A regulator's coil spring presses on a rubber diaphragm, and something stiff has to spread its force. The datum is the face that lies on the rubber. A hub comes up through the middle: a Ø8 shoulder ends at the datum, an M6 thread goes on above it, and a nut 10 mm across flats clamps down. The spring is 19.5 mm outside and 13.1 mm inside, and pushes with 490 N when 8 bar acts below. The diaphragm's fold begins 12.3 mm from the axis and must stay free. Six fixed ribs, starting 10.7 mm from the axis, have their undersides 2.12 mm above the datum and should stop the upward travel at 0.6 mm. Moist air; 20,000 a year.

A flat washer does all of this, so it is stamped from DC01 sheet, tumbled to take off the burr that could cut the rubber, and zinc plated against moist air.

The ribs set the thickness: 2.12 − 0.6 = 1.52 mm. That is also stiff enough. At 8 bar the pressure outside the spring's mean circle, out to the middle of the fold, is 0.8 × π × (13.9² − 8.15²) = 319 N. Spread over that circle, with a lever of about 3.1 mm, it bends the plate to some 50 MPa, well below the yield of mild steel.

The outside is Ø24. It overlaps the ribs by 1.3 mm and stays 0.3 mm short of the fold. The Ø6.2 hole passes the M6 thread and rests on the Ø8 shoulder.

The part in FreeCAD (millimetres):

```python
"""Spring plate."""

import FreeCAD as App
import Part
from FreeCAD import Vector

PLATE_T = 1.52
PLATE_D = 24

bore = 6.2
outside = PLATE_D

plate = Part.makeCylinder(outside / 2, PLATE_T)
result = plate.cut(Part.makeCylinder(bore / 2, PLATE_T))

Part.show(result)
```
